This roller holds up the slack underside of a conveyor belt on its way back. The belt is 250 mm wide, weighs 0.55 kg per metre, and has supports every 1,150 mm, so each carries about 6 N. It runs at up to 10 m/min.

The roller turns on a fixed axle 10 mm thick, which steps down to 8 mm at each end for a sealed 698 bearing (8 × 19 × 6 mm). From the roller's middle, brackets stand at ±134 mm. Bracket screw heads reach in to ±128 mm and come within 15 mm of the axis. The bearings' outer faces are at ±132 mm.

The hall is dry, and the belt's carrying face touches the roller, so it must not mark it. We need 300 a year.

At 6 N strength is no issue; the roller has to be light, smooth and true. Drawn 6061 tube, 25 mm outside with a 17 mm bore, needs only its ends machined. Its 12.5 mm radius passes the bracket screws with 2.5 mm to spare, and the bore clears the 10 mm axle by 3.5 mm all round.

It is 264 mm long, which covers the belt with 7 mm over at each side and leaves 2 mm to each bracket. A seat 6 mm deep at each end puts the bearing flush with the roller's face.

The outer rings turn with the roller, so they must fit tightly: the seats are M7, drawn at 18.99 mm, and 3 mm of wall remains around them. Chamfers at the ends keep sharp edges off the belt. The tube is anodised against wear, with the seats masked to hold their fit.

CAD program (OpenSCAD, mm):

```openscad
// Return roller.

$fn = 96;

ROLLER_BEARING = [8, 19, 6];  // 698: bore, outside, width
ROLLER_SEAT = [ROLLER_BEARING[1] - 0.01, ROLLER_BEARING[2]];  // M7 bore for the turning outer ring
LEAD_IN = 0.5;
ROLLER_D = 25;
ROLLER_L = 264;
ROLLER_BORE = 17;

seat = ROLLER_SEAT[0];
width = ROLLER_SEAT[1];
end = ROLLER_L / 2;

function both_ends(half) =
    concat(half, [for (i = [len(half) - 1 : -1 : 0]) [half[i][0], -half[i][1]]]);

// Revolves [diameter, z] points about Z.
module turned(points) {
    rotate_extrude()
        polygon([for (p = points) [p[0] / 2, p[1]]]);
}

turned(both_ends([
    [ROLLER_D, end - LEAD_IN],
    [ROLLER_D - 2 * LEAD_IN, end],
    [seat + 2 * LEAD_IN, end],
    [seat, end - LEAD_IN],
    [seat, end - width],
    [ROLLER_BORE, end - width]
]));
```
